A strapped-on battery of 2.3 N must not slide on a quadcopter's smooth top plate, nor rest on its screw heads; this part lies between them. In a burst of thrust the battery presses down with 17 N. From the frame's centre, x aft, the plate is free from x = -24.4 mm, where a camera mount ends, to a cable notch at x = 69, and is at least 15.5 mm wide each side of the centreline from -19 to 65. Button heads 5.7 mm across and 1.65 mm high stand at (29, ±14) and (74.5, ±13). The plate has seven openings, all within 11 mm of the centreline: one in the middle from x = 21.6 to 48.9, and on each side one within -17 to 1.5, one within 0.5 to 23.5 and one within 47.5 to 66.5. It is used outdoors, 2,000 a year.

Grip and a little height are all that is asked, so the part is self-adhesive EPDM sheet. At 2 mm it lifts the battery 0.35 mm over the 1.65 mm screw heads before the rubber is squeezed.

The outline stays within 13 mm of the centreline and draws in to a waist near x = 33, which leaves about 1.4 mm beside the heads at x = 29. Its front point stops about 1.3 mm short of the camera mount. The rear has a V notch on the centreline.

Rubber over a hole in the plate would carry nothing, so the pad repeats the seven openings. That leaves webs too fine for a steel-rule die. The pad is therefore contour-cut under numerical control, with corner radii of about 1 mm and more.

The part in FreeCAD (millimetres):

```python
"""Battery pad."""

import math
import FreeCAD as App
import Part
from FreeCAD import Vector

PAD_T = 2
PAD = [(59, 0, 1), (67.5, 8.5, 1.5), (65.5, 12, 2), (50, 12.3, 30), (33, 8, 16), (19, 13, 14), (8, 9.7, 12), (-5, 13, 18), (-17, 7, 25), (-23.5, 0, 1)]
PAD_WINDOWS = [[(-17, 3.5, 1.1), (-7, 3.5, 2), (1.5, 11, 1.1), (-10, 7.7, 5)],
               [(0.5, 2.5, 1.1), (12, 3, 6), (23.5, 6.8, 1.1), (20, 10, 1.1), (12, 6.4, 6), (3.5, 6.2, 1.5)],
               [(47.5, 7.3, 1.1), (55.5, 2, 1.1), (66.5, 9.7, 1.1), (51, 9.7, 1.5)]]
PAD_SPINE = [(50, 0, 1.1), (42.5, 4.4, 2), (37.5, 3.1, 3), (33, 5, 2), (19.5, 0, 1.1)]


def both(half):
    """The corners of a symmetric outline, from those at +y."""
    return [*half, *[(x, -y, *r) for x, y, *r in half[::-1] if y]]


def flipped(corners):
    return [(x, -y, *r) for x, y, *r in corners[::-1]]


def outline(corners):
    """A face inside corners (x, y) or (x, y, radius)."""
    spots, edges, ends = [Vector(c[0], c[1], 0) for c in corners], [], []
    for k, (spot, corner) in enumerate(zip(spots, corners)):
        back, on = (spots[k - 1] - spot).normalize(), (spots[(k + 1) % len(spots)] - spot).normalize()
        half, radius = back.getAngle(on) / 2, corner[2] if len(corner) > 2 else 0
        ends.append((spot + back * (radius / math.tan(half)), spot + (back + on).normalize() * (radius * (1 / math.sin(half) - 1)), spot + on * (radius / math.tan(half))))
    for k, (start, middle, end) in enumerate(ends):
        assert (start - ends[k - 1][2]).dot(spots[k] - spots[k - 1]) > 0, f"the radius at {corners[k]} is too large"
        edges.append(Part.LineSegment(ends[k - 1][2], start).toShape())
        if (end - start).Length > 1e-6:
            edges.append(Part.Arc(start, middle, end).toShape())
    return Part.Face(Part.Wire(edges))


WINDOWS = [both(PAD_SPINE), *PAD_WINDOWS, *map(flipped, PAD_WINDOWS)]

pad = outline(both(PAD)).extrude(Vector(0, 0, PAD_T))
for window in WINDOWS:
    pad = pad.cut(outline(window).extrude(Vector(0, 0, PAD_T)))

result = pad
Part.show(result)
```
